- Closes the front of a garden trailer's bin and stiffens that end.
- Datum: bin's centre line, underside of floor, front end of the bin.
- Bin inside: floor's top at 1.2 mm; half-width 347 at the floor and 401 at the rim, 307 up; sides lean 10 degrees; floor corners have a 68.8 mm radius.
- Fixing places, all 15 mm back from the front end: floor at 19, 142 and 264 each side of centre, sides at 105 and 264 up.
- The two at 142 also hold a latch stand under the floor, which can pull with 860 N.
- Along the centre the floor has a gap 8 mm wide, running 31 mm back from the front end. Soil must not fall through.
- Logs and soil press on the panel from behind. Rain. 3,000 a year.

The panel is a shallow tray that fits inside the bin, with its flanges pointing forward, away from the load. That leaves a smooth face for soil to slide off.

The flanges are 34 mm deep. They reach all ten fixing places, cover the 31 mm gap in the floor, and double the floor where the latch stand pulls.

A flange that follows a rounded corner can't be folded on a brake, so the blank is laser cut, flanged in a press die and pierced afterwards. That calls for drawing steel: 1.2 mm DC01, with a 3 mm inside radius round the face. The top corners are too tight to draw. Notches there part the top flange from the sides, so each simply folds.

It is powder coated. Four 5.5 mm holes in the top flange stay unused.

The part in FreeCAD (millimetres):

```python
"""Front panel. x runs forward from its face, which lies 34 mm behind the front end of the bin; z runs up from the underside of the floor."""

from math import cos, radians, sin, tan

import FreeCAD as App
import Part
from FreeCAD import Vector

M5_HOLE = 5.5
M6_HOLE = 7
SHEET = 1.2
END_X, DEPTH, FLOOR_Y, LEAN, CORNER_R = 515, 307, 348, 10, 70
END_SCREW_X, SIDE_SCREW_Z = 500, (105, 264)
INNER_Y, STAND_Y, OUTER_Y = 19, 142, 264  # screws across the floor
PANEL_DEPTH, PANEL_R, PANEL_TOP_R, PANEL_NOTCH = 34, 3, 6, (10, 8)
GATE_DEPTH = 44
PLATE_SCREW_Y = (355, 380)
SIDES = (1, -1)


def wall_y(z, inset=0):
    """Half the bin's width at height z, inset from its outer face."""
    return FLOOR_Y + z * tan(radians(LEAN)) - inset / cos(radians(LEAN))


def mirrored(half):
    return [*[(-a, b) for a, b in reversed(half)], *half]


PANEL_SCREW_X = END_SCREW_X - END_X + PANEL_DEPTH
PANEL_SPARES = [(PANEL_DEPTH / 2, s * y) for s in SIDES for y in PLATE_SCREW_Y]  # unused holes in the top flange


def edges_along_x(shape):
    return [e for e in shape.Edges if abs(e.tangentAt(e.FirstParameter).x) > 0.999]


def block(t):
    """The bin's inside cross-section, moved in by t all round and extruded toward +x."""
    outline = mirrored([(wall_y(z, SHEET + t), z) for z in (SHEET + t, DEPTH - t)])
    points = [Vector(t, y, z) for y, z in outline]
    face = Part.Face(Part.makePolygon(points + points[:1]))
    solid = face.extrude(Vector(PANEL_DEPTH - t, 0, 0))

    bottom = [e for e in edges_along_x(solid) if e.CenterOfMass.z < DEPTH / 2]
    solid = solid.makeFillet(CORNER_R - SHEET - t, bottom)
    top = [e for e in edges_along_x(solid) if e.CenterOfMass.z > DEPTH / 2]
    solid = solid.makeFillet(PANEL_TOP_R - t, top)
    back = min(solid.Faces, key=lambda f: f.CenterOfMass.x)
    return solid.makeFillet(PANEL_R + SHEET - t, back.Edges)


def hole(diameter, centre, axis=Vector(0, 0, 1)):
    """A cylinder reaching 2.5 mm to each side of centre."""
    return Part.makeCylinder(diameter / 2, 5, centre - axis * 2.5, axis)


# An end panel as drawn, its face on x = 0 and its flanges toward +x.
panel = block(0).cut(block(SHEET))

# What parts the top flange from the side flanges.
for s in SIDES:
    corner = Vector(-GATE_DEPTH, s * wall_y(DEPTH) - PANEL_NOTCH[0], DEPTH - PANEL_NOTCH[1])
    notch = Part.makeBox(2 * GATE_DEPTH, 2 * PANEL_NOTCH[0], 2 * PANEL_NOTCH[1], corner)
    panel = panel.cut(notch)

# Screws across the floor
for s in SIDES:
    for y in (INNER_Y, STAND_Y, OUTER_Y):
        panel = panel.cut(hole(M6_HOLE, Vector(PANEL_SCREW_X, s * y, 0)))

# Screws up the leaning sides, square to the bin's outer face
for s in SIDES:
    normal = Vector(0, -s * cos(radians(LEAN)), sin(radians(LEAN)))
    for z in SIDE_SCREW_Z:
        panel = panel.cut(hole(M6_HOLE, Vector(PANEL_SCREW_X, s * wall_y(z), z), normal))

for x, y in PANEL_SPARES:
    panel = panel.cut(hole(M5_HOLE, Vector(x, y, DEPTH)))

result = panel
Part.show(result)
```
